A gripper jaw on an underwater arm consists of two 3 mm steel plates whose inner faces must stay parallel and 32 mm apart, even when an object pushes one tip sideways with 80 N. Two of these parts tie each pair together, which makes 120 a year for two jaws; M4 countersunk screws, 10 mm long, come through the plates from outside, and moving links keep at least 8 mm from the part's axis. Seawater reaches everything.

A plain round bar with a thread in each end does this, and a lathe makes it complete from 316 bar. The faces are square to the axis and 32 mm apart, which sets the gap directly.

The diameter is 7 mm. That leaves 1.5 mm of wall round an M4 thread and a shoulder wider than the plate's 4.5 mm hole, and it stays well inside the 8 mm that the links leave free.

A 10 mm screw through a 3 mm plate enters by 7 mm, so the threads are 8.5 mm deep. Their drill holes end 10.6 mm in, and about 11 mm in the middle stays solid. The ends have 0.2 mm chamfers, small enough to keep the seating face.

CAD program (build123d, mm):

```python
"""Jaw spacer."""

from build123d import *

PITCH = {2: 0.4, 3: 0.5, 4: 0.7, 5: 0.8, 6: 1, 8: 1.25}
JAW_IN = 16
JAW_SPACER_D = 7
DOWN = (Align.CENTER, Align.CENTER, Align.MAX)


def facing(point, way):
    """A place whose z points out of the face."""
    return Plane(point, z_dir=way).location


def on_level(z, points, way=1):
    return Locations(*[facing((x, y, z), (0, 0, way)) for x, y in points])


def hole(d, depth, lead=0):
    Cylinder(d / 2, depth, align=DOWN, mode=Mode.SUBTRACT)
    if lead:
        Cone(d / 2, d / 2 + lead, lead, align=DOWN, mode=Mode.SUBTRACT)


def tapped(d, depth, pitch=None):
    """A blind thread, drilled three pitches deeper."""
    pitch = pitch or PITCH[d]
    hole(d, depth)
    hole(core_d(d, pitch), depth + 3 * pitch)


def core_d(d, pitch):
    return round((d - pitch) * 20) / 20


def rounded(points):
    """A polygon; a third number rounds that corner."""
    area = sum(a[0] * b[1] - a[1] * b[0] for a, b in zip(points, (*points[1:], points[0])))
    with BuildSketch() as sketch:
        Polygon(*[p[:2] for p in (points if area > 0 else points[::-1])], align=None)
        for x, y, radius in (p for p in points if len(p) == 3):
            fillet(sketch.vertices().sort_by_distance((x, y, 0))[0], radius)
    return sketch.sketch


def half_section(*points):
    """(radius, z) corners of a turned piece."""
    return Plane.XZ * rounded(points)


d = JAW_SPACER_D
length = 2 * JAW_IN
thread = 4
depth = 8.5

r = d / 2
with BuildPart() as part:
    revolve(half_section((0, -length / 2), (r - 0.2, -length / 2), (r, 0.2 - length / 2), (r, length / 2 - 0.2), (r - 0.2, length / 2), (0, length / 2)), Axis.Z)
    for side in (-1, 1):
        with on_level(side * length / 2, [(0, 0)], side):
            tapped(thread, depth)

result = part.part
```
